Two cams of a hopping toy, one on each side, must reach their tips at the same moment. The shaft between them has to guarantee that, because our benches have no alignment jigs.

Measured from its middle, gears with 3.58 mm bores turn freely on it between −7.0 and +7.0. Beyond that, on each side, an acetal end piece is pressed on. Its blind hole starts at 7.0 and ends at 13.4, and will be moulded to whatever section you choose. The end pieces carry the cams and run in the housing, so the shaft sees little bending.

An overload clutch limits the drive's torque to about 0.17 N·m, all of which may go to one end if a child holds that cam. Grease reaches the middle only. It should not matter which end goes in first. 100,000 a year.

The gears' bores give a diameter of 3.5 mm, with 0.08 mm to run in. The hole floors give the length, 26.8 mm.

To set the phase, each end has one flat, 1 mm from the axis, and both flats lie in the same plane. They start at 6.8, 0.2 mm before the end pieces, so the gears run on round steel over almost their whole length. The shaft is the same from either end.

At 0.17 N·m the shear stress beside the flat is about 35 MPa, little for steel. The acetal is the weaker partner: torque presses on half of each flat, 1.4 × 6.1 mm, at about 20 MPa on average, which it can bear.

Cold heading makes this from wire almost without waste. The ends are pointed by 0.3 mm so that they enter the holes, and the flats are formed and trimmed on the same machine, in line with each other. Nickel plating keeps the soft steel from rusting.

The part in CadQuery (millimetres):

```python
"""Cam shaft."""

import cadquery as cq

END_PLAY = 0.2
SHAFT_D, SHAFT_L, SHAFT_POINT, SHAFT_FLAT = 3.5, 26.8, 0.3, 1
COLLAR_X = 7


def make_cam_shaft():
    """The flats at its ends lie in one plane and set both cams in one phase; it goes in either way round."""
    shaft = (
        cq.Workplane("XY")
        .circle(SHAFT_D / 2)
        .extrude(SHAFT_L / 2, both=True)
        .edges("%CIRCLE and (>Z or <Z)")
        .chamfer(SHAFT_POINT)
    )
    start = COLLAR_X - END_PLAY
    flat = (
        cq.Workplane("XY", origin=(0, -(SHAFT_D + SHAFT_FLAT) / 2, start))
        .rect(2 * SHAFT_D, SHAFT_D - SHAFT_FLAT)
        .extrude(SHAFT_L / 2 - start)
    )
    return shaft.cut(flat).cut(flat.mirror("XY"))


result = make_cam_shaft()
```
